- Leads one phase from a 1,000 A breaker down to its busbar.
- Datum: middle of the breaker's terminal, on its contact face; x right, y up, z forward.
- Terminal: two M10 threads at x = ±12.5 mm, in a recess 56 mm wide that ends at y = −25 mm.
- Busbar: level, 60 × 10 mm, centre at y = −225 mm, rear face at z = 30 mm. Its 13.5 mm holes are at (−84, −239) and (−56, −211).
- Next phase: a bar centred on x = 70 mm, 50 mm wide, widening to 60 mm from y = −33 mm. Keep 13 mm of air.
- 909 A continuous; short-circuit peak 48 kA, with 70 mm between phases.
- Closed board, warm air.
- Needed: 300 a year.

The bar must step 70 mm sideways and 20 mm forward within 225 mm. Edgewise bending of thick copper needs far more room, so the sideways step is laser-cut from 10 mm ETP plate and only the forward step is folded.

A 50 mm neck fits the 56 mm recess and carries 909 / 500 = 1.8 A/mm². Below the breaker it slants at 45° and widens to 60 mm. The inner edge starts its slant 24 mm lower than the outer one, which keeps the slanted run 52 mm wide. Starting level, it would shrink to 35 mm. The nearest gap to the next phase is 15 mm.

Both folds lie in the straight part below, with a 12 mm inner radius, and bring the bar flat against the busbar's rear.

A 48 kA peak pushes the phases apart with about 6.6 kN/m. Over 225 mm that bends the neck to roughly 10 MPa.

CAD program (OpenSCAD, mm):

```openscad
// Bus feed U.

$fn = 96;

CLEAR_10 = 11;    // clearance holes for M10 and M12
CLEAR_12 = 13.5;
BAR_W = 60;       // LV main bars and their bend radius
BAR_T = 10;
BAR_R = 12;
STANDOFF_H = 50;
MAIN_HEIGHT = 1290;
BUS_HEIGHTS = [940, 820, 700];
BUS_FEED_X = [-140, 0, 140];
NECK_W = 50;
LAP_BOLTS = [[-14, -14], [14, 14]];  // two M12 where bars cross

phase = 0;

// Main breaker: pole pitch, height of the pads, terminals from the middle, places of their bolts
pitch = 70;
pad = 20;
reach_y = 125;
bolts = [-12.5, 12.5];

shift = BUS_FEED_X[phase] - (phase - 1) * pitch;
fall = MAIN_HEIGHT - reach_y - BUS_HEIGHTS[phase];
lift = STANDOFF_H - BAR_T - pad;
knee = BAR_W / 2 + 4 - fall;
run = 50;         // length of the slope between the bends

// One edge of a bar that leaves the terminal, s is its side.
function edge(shift, length, way, s) =
    let (start = s * shift >= 0 ? 28 : 52)
    [[s * NECK_W / 2, -18 * way],
     [s * NECK_W / 2, start * way],
     [shift + s * BAR_W / 2, (start + abs(shift + s * (BAR_W - NECK_W) / 2)) * way],
     [shift + s * BAR_W / 2, length * way]];

function reversed(points) = [for (k = [len(points) - 1 : -1 : 0]) points[k]];

// The outline of a bar that leaves the main breaker's terminal up or down, narrow, and steps aside by shift.
module spread(shift, length, way) {
    polygon(concat(edge(shift, length, way, -1), reversed(edge(shift, length, way, 1))));
}

// One face of the folded strip: s = -1 is the lower face, s = 1 the upper.
function face(s) =
    let (
        slope = atan2(lift, run),
        middle_r = BAR_R + BAR_T / 2,
        setback = middle_r * tan(slope / 2),
        steps = 16,
        low_r = middle_r - s * BAR_T / 2,
        high_r = middle_r + s * BAR_T / 2
    )
    concat(
        [[20, BAR_T / 2 + s * BAR_T / 2]],
        [for (k = [0 : steps]) let (a = slope * k / steps)
            [knee + run + setback - low_r * sin(a), BAR_T / 2 + middle_r - low_r * cos(a)]],
        [for (k = [steps : -1 : 0]) let (a = slope * k / steps)
            [knee - setback + high_r * sin(a), BAR_T / 2 + lift - middle_r + high_r * cos(a)]],
        [[-fall - BAR_W, BAR_T / 2 + lift + s * BAR_T / 2]]
    );

// The section of the strip, bent along its middle line.
module folded() {
    polygon(concat(face(-1), reversed(face(1))));
}

module holes(d, spots) {
    for (p = spots)
        translate(p)
            cylinder(d = d, h = 200, center = true);
}

difference() {
    intersection() {
        rotate([90, 0, 90])
            linear_extrude(height = 300, center = true)
                folded();
        linear_extrude(height = 200, center = true)
            spread(shift, fall + BAR_W / 2, -1);
    }
    holes(CLEAR_10, [for (x = bolts) [x, 0, 0]]);
    holes(CLEAR_12, [for (p = LAP_BOLTS) [p[0] + shift, p[1] - fall, 0]]);
}
```
